A small aircraft's fuselage is made of two plastic halves, bonded edge to edge along the middle. Under the fuel tank that seam needs a stiffener inside, which also ties three cross frames together.

What it meets (y back from the nose, z up from the floor, mm):
- Fuselage floor on the middle line: z 332 at y 766, 340 at y 934, 344 at y 1044. Up to y 782 this floor is a removable belly panel; the two halves and their seam begin behind it.
- Front frame: rear face at y 766. Rear frame: front face at y 1044.
- Middle frame: 4 thick, front face at y 934. It stands on the floor and must be crossed, not cut through; it has a slot from below, up to z 347.
- Tank underside at z 372; leave at least 10 free for swelling.

Braking on the ground sends about 95 N along the fuselage here. Keep it light. The yearly need is 120.

The load is only 95 N, so stiffness along the seam and low mass decide. A strip of 4 mm plywood on edge gives both, bonds well and is cut by laser without tooling. Varnish seals it.

The lower edge follows the floor with 0.2 mm for glue and straddles the seam, so from y 782 back it is bonded to both halves. Its first 16 mm lie over the belly panel and get no glue, so that the panel still comes off. The top edge is straight at z 354, 18 mm under the tank. The strip is therefore about 22 mm high in front and 10 mm at the rear.

It runs 278 mm from frame to frame, with 0.1 mm for glue at each end. Where it crosses the middle frame I halve the two together: a 4.2 mm slot, open at the top, goes down to z 347 and leaves about 7 mm of keel. The frame has the matching slot from below, so both stay in one piece and locate each other.

The model, in FreeCAD:

```python
"""Keel. Laps the seam of the pod's halves, and is halved into the wing frame."""

import math
import FreeCAD as App
import Part
from FreeCAD import Vector

BOND = 0.1  # glue line
PLY = 4  # frames, ribs and webs
POD = (
    (0, 0, 397, 397, 397, 2, 2),
    (10, 27, 368, 424, 397, 2, 2.1),
    (30, 49, 344, 451, 399, 2, 2.2),
    (80, 79, 321, 489, 406, 2.1, 2.6),
    (150, 104, 312, 525, 416, 2.2, 3.1),
    (260, 123, 311, 563, 426, 2.3, 3.8),
    (400, 132, 316, 587, 436, 2.4, 4.6),
    (520, 133, 320, 589, 444, 2.5, 5.2),
    (640, 133, 325, 583, 452, 2.8, 5.7),
    (760, 133, 330, 578, 462, 3.2, 6),
    (900, 132, 336, 581, 474, 3.5, 6),
    (1050, 129, 342, 585, 478, 3.8, 6),
    (1240, 122, 351, 587, 478, 4, 6),
)
POD_STATIONS = (0.4, 3, 8, 16, 28, 45, 68, 100, 140, 190, 250, 320, 400, 490, 580, 670, 760, 855, 950, 1045, 1140, 1240)
POD_WALL = 2
TUCK = 0.11  # the sides draw in toward the belly
KEEL = 0.012  # flat crowns fall away from the parting by this much for each step of fullness, as draft
BAY_FRAME = 762
WING_FRAME = 934
KEEL_TOP = 354
GEAR_Y = 1080
BEAM_W = 64


def block(x0, x1, y0, y1, z0, z1):
    """A block between six faces."""
    return Part.makeBox(x1 - x0, y1 - y0, z1 - z0, Vector(x0, y0, z0))


def blend(rows, at):
    """The values at a place between rows, on curves that never overshoot them."""
    k = max(i for i in range(len(rows) - 1) if i == 0 or rows[i][0] <= at)
    rates = [[(v - u) / (b[0] - a[0]) for u, v in zip(a[1:], b[1:])] for a, b in zip(rows, rows[1:])]
    slopes = [rates[0], *([2 * p * q / (p + q) if p * q > 0 else 0 for p, q in zip(a, b)] for a, b in zip(rates, rates[1:])), rates[-1]]
    h = rows[k + 1][0] - rows[k][0]
    t = (at - rows[k][0]) / h
    return [(1 + 2 * t) * (1 - t) ** 2 * a + t * (1 - t) ** 2 * h * p + t * t * (3 - 2 * t) * b + t * t * (t - 1) * h * q
            for a, b, p, q in zip(rows[k][1:], rows[k + 1][1:], slopes[k], slopes[k + 1])]


def row_at(rows, y):
    return blend([(math.sqrt(r[0]), *r[1:]) for r in rows], math.sqrt(y))


def hull_point(rows, y, angle, inset=0):
    """A point of a hull at an angle from its keel, inset square to the skin."""
    if inset:
        along = hull_point(rows, y + 0.05, angle) - hull_point(rows, y - 0.05, angle)
        around = hull_point(rows, y, angle + 0.001) - hull_point(rows, y, angle - 0.001)
        return hull_point(rows, y, angle) - along.cross(around).normalize() * inset
    half, bottom, top, mid, above, below = row_at(rows, y)
    u, v = math.sin(angle), -math.cos(angle)
    power, height, tuck = (above, top - mid, 0) if v > 0 else (below, mid - bottom, TUCK)
    r = (abs(u) ** power + abs(v) ** power) ** (-1 / power)
    keel = KEEL * (power - 2)
    return Vector(half * r * u * (1 - tuck * (r * v) ** 2), y, mid + height * r * v * (1 - keel * abs(r * u)))


def hull(rows, stations, inset=0):
    """A smooth body through rows, or what lies inset under its skin."""
    wires = []
    for y in stations:
        points = [hull_point(rows, y, k * math.pi / 20, inset) for k in range(40)]
        if y in (stations[0], stations[-1]):
            level = y + inset * (y == stations[0])
            points = [Vector(p.x, level, p.z) for p in points]
        curve = Part.BSplineCurve()
        curve.interpolate(Points=points, PeriodicFlag=True, Parameters=[float(k) for k in range(41)])
        wires.append(Part.Wire([curve.toShape()]))
    return Part.makeLoft(wires, True, False, False, 8)


GEAR_FRAMES = (GEAR_Y - BEAM_W / 2 - PLY, GEAR_Y + BEAM_W / 2)


def pod_section(gap):
    """The inside of the pod on its middle plane."""
    corners = [Vector(0, y, z) for y, z in ((-2000, -2000), (2000, -2000), (2000, 2000), (-2000, 2000))]
    plane = Part.Face(Part.makePolygon(corners + corners[:1]))
    return hull(POD, POD_STATIONS, POD_WALL + gap).common(plane).Faces[0]


KEEL_LAP = KEEL_TOP - 7

section = pod_section(2 * BOND)
p = section.extrude(Vector(PLY / 2, 0, 0)).fuse(section.extrude(Vector(-PLY / 2, 0, 0)))
p = p.common(block(-PLY, PLY, BAY_FRAME + PLY + BOND, GEAR_FRAMES[0] - BOND, 300, KEEL_TOP))
p = p.cut(block(-PLY, PLY, WING_FRAME - BOND, WING_FRAME + PLY + BOND, KEEL_LAP - BOND, 400))

result = p.removeSplitter()
Part.show(result)
```
